Each end of a model coach's axle runs in a guard that also shows the old-style leaf spring, axlebox and W-shaped iron. 20,000 a year, outdoors, and cheap. Datum: the axle's centre line and the coach's middle plane; mm.

- Axle: steel, 70 long, with 2.3 journals from 28 out to each end. Its ends take the side thrust, with 0.7 end play in all.
- Truck frame: two blocks, 6.4 wide, with outer faces 31 out and undersides 12 above the axle. Each has a pilot hole for a 2.9 screw, 25.5 to either side and 17 up. The guard must come off for a wheel change and go back in the same place.
- The rail is 22 below the axle.
- The truck swings 12° about a point 6 inboard of the axle, inside a skirt whose inner face is 45.5 out and whose lower edge is 15.5 up.
- Load: 3.1 N when two wheels carry the coach.

The load is small: 3.1 N on a journal 2.3 across and 6.3 long in its bore is 0.2 MPa. Plain ABS with a drop of plastic-safe oil will do, so bearing, ironwork and dummy spring become one black moulding. All of it is pulled along the axle in a two-plate mould.

The bore is blind, 2.5 mm at its bottom and slightly wider at the mouth for draft. Its bottom lies 35.35 out, which gives the axle's end 0.35 mm each side. A boss 6 mm across carries the bore 2.3 inward, to 0.7 from the step on the axle.

Corner ledges 1.5 thick fit under and between the truck's blocks, so they set the height and the screws only clamp. The ironwork is 2.6 thick and ends about 6.6 mm above the rail. The axlebox stands 7 mm out from the blocks' faces and is cored below the bore to avoid a thick lump.

CAD program (CadQuery, mm):

```python
"""Axle guard. Origin on the axle, in the inner face; y is up and z outward."""

import math
import cadquery as cq

WALL = 2
DRAFT, PIN_DRAFT = 1, 0.6
SLOPE = math.tan(math.radians(DRAFT))
PLAY = 0.2  # between mouldings that move
CLEAR_D = 3.2
BACK_TO_BACK = 40.2
HUB_W = 7.4
BEARING_D = 2.5
AXLE_L = 70
SHOULDER_Y, END_PLAY = BACK_TO_BACK / 2, 0.7  # the axle's ends bear on the bottoms of the bores
COLLAR_Y = SHOULDER_Y + HUB_W + 0.5
PANEL_BEVEL = 30
DECK_Z = 12
GUARD_Y = 31
GUARD_SCREW_X = 25.5
GUARD_SCREW_Z = 17
BLOCK_W = 6.4
LEDGE_T, LEDGE_OUT = 1.5, 2  # the guards' corners that take the truck's blocks
HORN_X, HORN_KNEE, HORN_BOTTOM, HORN_GAP, KEEPER_H = 8.5, -11, -13.5, 7.5, 2
STRAP_X, STRAP_W, BAR_Z, BAR_TOP = 23, 4.5, 13.5, 20.5
LEAF_R, LEAF_TOP, LEAF_PITCH, LEAF_LENGTHS, EYE_X, BUCKLE_W = 107, 11, 1.2, (48, 42, 36, 30), 25.5, 4
BOX_W, BOX_H, BOX_Z, BOX_OUT, BOX_FLANGE_W = 8, 12, -2.5, 7, 13.5
LID_Z, LID_H, LID_PITCH = -1.8, 9, 4


def at(x, y, z=0):
    """A workplane parallel to the guard's face."""
    return cq.Workplane("XY", origin=(x, y, z))


def rounded(width, height, radius):
    """A rectangle with rounded corners."""
    return cq.Sketch().rect(width, height).vertices().fillet(radius)


def section(width, height, taper):
    """The cross-section of a drafted bar."""
    root, tip = width / 2, width / 2 - height * math.tan(math.radians(taper))
    return [(-root, 0), (root, 0), (tip, height), (-tip, height)]


def round_end(width, height, taper, turn):
    """The round end of a drafted bar; it points along y before the turn."""
    root, tip = width / 2, width / 2 - height * math.tan(math.radians(taper))
    return (
        cq.Workplane("XZ")
        .polyline([(0, 0), (root, 0), (tip, height), (0, height)])
        .close()
        .revolve(180, (0, 0), (0, 1))
        .rotate((0, 0, 0), (0, 0, 1), turn)
    )


def leaves(width, z, height, taper=0):
    """The four leaves of a dummy spring."""
    spring = cq.Workplane("XY")
    for i, length in enumerate(LEAF_LENGTHS):
        r, half = LEAF_R + (i + 0.5) * LEAF_PITCH, length / 2 / LEAF_R
        angle = math.degrees(half)
        band = (
            cq.Workplane("XZ", origin=(r, 0, 0))
            .polyline(section(width, height, taper))
            .close()
            .revolve(2 * angle, (-r, 0), (-r, 1))
            .rotate((0, 0, 0), (0, 0, 1), 270 - angle)
            .translate((0, LEAF_TOP + LEAF_R, z))
        )
        end = round_end(width, height, taper, angle - 90).translate(
            (r * math.sin(half), LEAF_TOP + LEAF_R - r * math.cos(half), z)
        )
        leaf = band.union(end).union(end.mirror("YZ"))
        spring = spring.add(leaf) if i == 0 else spring.union(leaf)
    return spring


bearing, keeper = GUARD_Y - COLLAR_Y - END_PLAY, HORN_BOTTOM - KEEPER_H / 2 + 0.1
strap = [(STRAP_X, BAR_Z), (STRAP_X - STRAP_W, BAR_Z), (HORN_X - STRAP_W, HORN_KNEE), (HORN_X, HORN_KNEE)]

# top bar, and the block over the spring's buckle
guard = (
    at(0, (BAR_Z + BAR_TOP) / 2)
    .placeSketch(rounded(2 * GUARD_SCREW_X + 7, BAR_TOP - BAR_Z, 1.5))
    .extrude(WALL)
    .union(at(0, BAR_Z).rect(9, 8).extrude(WALL))
)
guard = guard.union(leaves(LEAF_PITCH + 0.1, 0, WALL))
guard = guard.union(leaves(LEAF_PITCH - 0.2, WALL, 0.45, PANEL_BEVEL))

# W-iron
horn_top = LEAF_TOP - 4 * LEAF_PITCH + 0.5
horns = [
    (-HORN_X, HORN_BOTTOM),
    (-HORN_GAP / 2, HORN_BOTTOM),
    (-HORN_GAP / 2, HORN_KNEE),
    (HORN_GAP / 2, HORN_KNEE),
    (HORN_GAP / 2, HORN_BOTTOM),
    (HORN_X, HORN_BOTTOM),
    (HORN_X, horn_top),
    (-HORN_X, horn_top),
]
side = cq.Workplane("XY").polyline(strap).close().extrude(WALL + 0.6)
iron = cq.Workplane("XY").polyline(horns).close().extrude(WALL + 0.6)
guard = guard.union(iron.union(side).union(side.mirror("YZ")))

# keeper bar, spring eyes, flange of the axlebox
keeper_end_x = HORN_X + (3.5 - KEEPER_H) / 2
keeper_end = round_end(KEEPER_H, WALL + 1, DRAFT, -90).translate((keeper_end_x, keeper, 0))
keeper_bar = (
    cq.Workplane("YZ", origin=(0, keeper, 0))
    .polyline(section(KEEPER_H, WALL + 1, DRAFT))
    .close()
    .extrude(keeper_end_x, both=True)
    .union(keeper_end)
    .union(keeper_end.mirror("YZ"))
)
eye = (
    at(EYE_X, LEAF_TOP)
    .rect(3.6, 2 * (BAR_Z - LEAF_TOP + 0.4))
    .extrude(WALL + 1, taper=DRAFT)
    .intersect(at(EYE_X, LEAF_TOP).rect(10, 10, centered=(True, False)).extrude(WALL + 1))
    .union(round_end(3.6, WALL + 1, DRAFT, 180).translate((EYE_X, LEAF_TOP, 0)))
)
guard = (
    guard.union(keeper_bar)
    .union(eye)
    .union(eye.mirror("YZ"))
    .union(at(0, BOX_Z - 1).rect(BOX_FLANGE_W, BOX_H + 3).extrude(WALL + 1, taper=DRAFT))
)

# buckle, and the bolts beside the axlebox
guard = (
    guard.union(at(0, LEAF_TOP - 2 * LEAF_PITCH, WALL).rect(BUCKLE_W, 4 * LEAF_PITCH + 0.4).extrude(2.2))
    .union(at(0, BOX_Z + BOX_H / 2, WALL).rect(BUCKLE_W - 0.8, BOX_W).extrude(2.2))
    .union(at(0, LID_Z, WALL).slot2D(BOX_W + 4, 2.6).extrude(2.2))
)
guard = guard.union(
    at(0, BOX_Z, WALL)
    .placeSketch(rounded(BOX_W + 0.4, BOX_H + 0.4, 0.8))
    .extrude(BOX_OUT - WALL, taper=2 * DRAFT)
)

# lid
guard = guard.union(
    at(0, LID_Z, BOX_OUT).placeSketch(rounded(BOX_W - 1.2, LID_H, 0.8)).extrude(0.5, taper=PANEL_BEVEL)
)
# rivets of the lid
guard = guard.union(
    at(0, LID_Z + LID_H / 2 - 1.3, BOX_OUT).rarray(LID_PITCH, 1, 2, 1).circle(0.5).extrude(0.8)
)
# hinges of the lid
guard = guard.union(
    at(0, LID_Z - LID_H / 2 - 0.4, BOX_OUT).rarray(LID_PITCH, 1, 2, 1).rect(2.6, 1).extrude(0.7)
)
guard = guard.union(
    at(0, 0, WALL + 1)
    .pushPoints([(way * x, y) for x, y in ((EYE_X, LEAF_TOP), (HORN_X + 0.6, keeper)) for way in (-1, 1)])
    .circle(0.7)
    .extrude(0.5)
)

# corners that locate the guard under and between the truck's blocks
corner = (
    at(GUARD_SCREW_X - BLOCK_W / 2 - PLAY / 4, DECK_Z)
    .polyline([
        (-LEDGE_T, -LEDGE_T),
        (BLOCK_W / 2 + 1, -LEDGE_T),
        (BLOCK_W / 2 + 1, 0),
        (0, 0),
        (0, BLOCK_W),
        (-LEDGE_T, BLOCK_W),
    ])
    .close()
    .extrude(LEDGE_OUT, both=True)
)
guard = guard.union(corner).union(corner.mirror("YZ"))

# a drafted round boss, and the slightly drafted bore for the axle's end
root = (BEARING_D + 3.5) / 2
boss = cq.Solid.makeCone(root, root - bearing * SLOPE, bearing, cq.Vector(0, 0, 0), cq.Vector(0, 0, -1))
depth = (AXLE_L + END_PLAY) / 2 - GUARD_Y + bearing
core_pin = cq.Solid.makeCone(
    BEARING_D / 2 + depth * math.tan(math.radians(PIN_DRAFT)),
    BEARING_D / 2,
    depth,
    cq.Vector(0, 0, -bearing),
    cq.Vector(0, 0, 1),
)
guard = guard.union(cq.Workplane(obj=boss)).cut(cq.Workplane(obj=core_pin))

# coring of the axlebox
guard = guard.cut(at(0, BOX_Z - BOX_H / 4).rect(BOX_W - 3.4, 3.4).extrude(BOX_OUT - 1.6, taper=DRAFT))
guard = guard.cut(
    at(0, GUARD_SCREW_Z)
    .pushPoints([(-GUARD_SCREW_X, 0), (GUARD_SCREW_X, 0)])
    .circle(CLEAR_D / 2)
    .extrude(2 * WALL, both=True)
)

result = guard
```
